A driven wheel of an indoor robot needs a tread that grips smooth concrete and stays on its aluminium core under 1.2 kN of wheel load, a peak torque of 32 N m and the side forces of turning on the spot. The core's rim is 150 mm across, 36 mm wide and 5 mm thick, and may be cut up to 3 mm deep; its axle runs 82.5 mm above the floor at up to 2 m/s, and fixed parts begin 85.6 mm from the axle. The yearly need is 800.

Axle height fixes the outside diameter at 165 mm, which leaves 7.5 mm of tread on the rim and 3.1 mm of clearance to the fixed parts. I mould TPU straight onto the core, coated with bonding agent, so there is no separate ring to stretch on or creep round.

The bond is backed by shape. Twelve pegs, 8 mm across and 3 mm deep, fill pockets in the rim. If the bond failed, peak torque would put 32 / 0.075 = 427 N on 603 mm² of pegs, or 0.7 MPa in shear. Two ring ribs, 4 mm wide and 2 mm deep, lie 11 mm each side of the middle and hold the tread against side load.

Both shoulders are rounded to 6.5 mm, which leaves a flat running band 23 mm wide. The mould parts at the crown.

The model, in build123d:

```python
"""Tyre."""

import math
from build123d import *

def around(radius, count, start=0):
    angles = [math.radians(start + 360 * k / count) for k in range(count)]
    return [(radius * math.cos(a), radius * math.sin(a)) for a in angles]


WHEEL_D = 165
WHEEL_W = 36
RIM_D = 150
TYRE_SHOULDER = 6.5
TREAD_GROOVES, TREAD_GROOVE, TREAD_POCKETS, TREAD_POCKET = (-11, 11), (4, 2), 12, (8, 3)  # across and deep: the tread is keyed into the core
UP = (Align.CENTER, Align.CENTER, Align.MIN)
CUT = Mode.SUBTRACT
CENTRE = [(0, 0)]


def rod(d, z0, z1, at=CENTRE, plane=Plane.XY, mode=Mode.ADD):
    with Locations(*[plane.location * Pos(x, y, z0) for x, y in at]):
        Cylinder(d / 2, z1 - z0, align=UP, mode=mode)


def bore(d, z0, z1, at=CENTRE, plane=Plane.XY):
    rod(d, z0, z1, at, plane, CUT)


def holes(d, at):
    with Locations(*at):
        Circle(d / 2, mode=CUT)


def tread_keys(middle, mode):
    """Ring grooves in the core's rim take the side load, and drilled pockets the torque; the tread fills both."""
    (width, depth), (d, deep) = TREAD_GROOVE, TREAD_POCKET
    with BuildSketch(mode=Mode.PRIVATE) as grooves:
        Circle(RIM_D / 2 + 1)
        holes(RIM_D - 2 * depth, CENTRE)
    for z in TREAD_GROOVES:
        extrude(grooves.sketch.moved(Pos(0, 0, middle + z - width / 2)), width, mode=mode)
    for x, y in around(1, TREAD_POCKETS):
        rod(d, RIM_D / 2 - deep, RIM_D / 2 + 1, plane=Plane((0, 0, middle), z_dir=(x, y, 0)), mode=mode)


with BuildPart() as tyre:
    rod(WHEEL_D, -WHEEL_W / 2, WHEEL_W / 2)
    fillet(tyre.edges().filter_by(GeomType.CIRCLE), TYRE_SHOULDER)
    bore(RIM_D, -WHEEL_W / 2, WHEEL_W / 2)
    tread_keys(0, Mode.ADD)

result = tyre.part
```
